A short shaft in a robot's wrist takes its motion from a mitre gear and hands it to a toothed belt that runs in an outer plane, beyond the plane of another belt.

Measured from the gear's cone apex:
- gear, bore 16.98, from 12.5 to 30 mm, with a set screw at 25.6 mm
- ball bearings 17 × 30 × 7 from 30 to 37 mm and 48 to 55 mm; their inner rings are 20.6 mm across at the face
- pulley, bore 17.04, keyed 4 × 4 × 8 and set with retaining compound, from 67 to 77.5 mm, held against sliding either way
- a cover closes the space at 80.5 mm
- the neighbouring pulley's rim passes 24 mm from the axis

It runs at 5,200 rpm with 0.62 N m at peak. Annual need: 1,500.

Between the last bearing and the pulley there are 12 mm to bridge. A loose spacer would do it, but a collar on the shaft saves a piece. It is 21 mm across from 55 to 67 mm, and its edges are broken by 0.4 mm, which leaves faces 20.2 mm across, so it bears on the bearing's inner ring only, and the pulley sits against its other face.

On both sides of the collar the shaft is 17.008 mm: a press fit for the bearings and a shrink fit for the gear. The pulley slides on with 0.03 mm of play, which the retaining compound fills. A circlip groove at 77.5 mm holds the pulley against the collar, and the shaft stops at 80.1 mm, 0.4 short of the cover.

It stays solid, since nothing passes through it. The part is turned from C45 bar. A keyseat 2.5 mm deep for the pulley and a flat of 0.7 mm for the gear's set screw are then milled on the same side. The seat of the gear and the bearings is ground last, to k5 (17.001 to 17.009 mm), since turning alone would not hold these fits.

The part in FreeCAD (millimetres):

```python
"""A5 cross shaft."""

import FreeCAD as App
import Part
from FreeCAD import Vector

B6903 = (17, 30, 7)
FLAT = 0.7  # depth of the flats that set screws bear on
WRIST_PULLEY = 9
WRIST_PULLEY_BOSS = (21, 1.5)
OUTER_ROW = 68.5
BEVEL_SCREW_Z = 25.6
JOURNAL = 17.008
SHAFT_START, KEY = 13, (4, 4, 8)  # DIN 6885 A
KEYSEAT = 2.5
CLIP_GROOVE = (16.2, 1.1)  # DIN 471, 17 x 1
OUTER_CLIP = OUTER_ROW + WRIST_PULLEY
SHAFT_END = OUTER_CLIP + 2.6
COLLAR = (21, 55, OUTER_ROW - WRIST_PULLEY_BOSS[1])  # diameter, from, to
EDGE = 0.4
A5_CROSS_SHAFT = [
    (0, SHAFT_START),
    (JOURNAL / 2 - EDGE, SHAFT_START),
    (JOURNAL / 2, SHAFT_START + EDGE),
    (JOURNAL / 2, COLLAR[1]),
    (COLLAR[0] / 2 - EDGE, COLLAR[1]),
    (COLLAR[0] / 2, COLLAR[1] + EDGE),
    (COLLAR[0] / 2, COLLAR[2] - EDGE),
    (COLLAR[0] / 2 - EDGE, COLLAR[2]),
    (JOURNAL / 2, COLLAR[2]),
    (JOURNAL / 2, OUTER_CLIP),
    (CLIP_GROOVE[0] / 2, OUTER_CLIP),
    (CLIP_GROOVE[0] / 2, OUTER_CLIP + CLIP_GROOVE[1]),
    (JOURNAL / 2, OUTER_CLIP + CLIP_GROOVE[1]),
    (JOURNAL / 2, SHAFT_END - EDGE),
    (JOURNAL / 2 - EDGE, SHAFT_END),
    (0, SHAFT_END),
]


def half_section(points):
    """A face through points (radius, z), to revolve about z."""
    return Part.Face(Part.makePolygon([Vector(r, 0, z) for r, z in [*points, points[0]]]))


def flat(d, z0, z1):
    """What a flat on the +x side takes off a shaft."""
    return Part.makeBox(d / 2 + FLAT, 2 * d, z1 - z0, Vector(d / 2 - FLAT, -d, z0))


def keyseat(z):
    """For a key that is centred at z, on the +x side."""
    x = B6903[0] / 2 - KEYSEAT
    r = KEY[0] / 2
    z0, z1 = z - (KEY[2] - KEY[0]) / 2, z + (KEY[2] - KEY[0]) / 2
    wire = Part.Wire([
        Part.LineSegment(Vector(x, -r, z0), Vector(x, -r, z1)).toShape(),
        Part.Arc(Vector(x, -r, z1), Vector(x, 0, z1 + r), Vector(x, r, z1)).toShape(),
        Part.LineSegment(Vector(x, r, z1), Vector(x, r, z0)).toShape(),
        Part.Arc(Vector(x, r, z0), Vector(x, 0, z0 - r), Vector(x, -r, z0)).toShape(),
    ])
    return Part.Face(wire).extrude(Vector(B6903[0] - x, 0, 0))


BEVEL_FLAT = (BEVEL_SCREW_Z - 3.5, BEVEL_SCREW_Z + 3.5)
OUTER_KEY = OUTER_CLIP - 4.5

shaft = half_section(A5_CROSS_SHAFT).revolve(Vector(0, 0, 0), Vector(0, 0, 1), 360)
result = shaft.cut(flat(B6903[0], *BEVEL_FLAT)).cut(keyseat(OUTER_KEY))
Part.show(result)
```
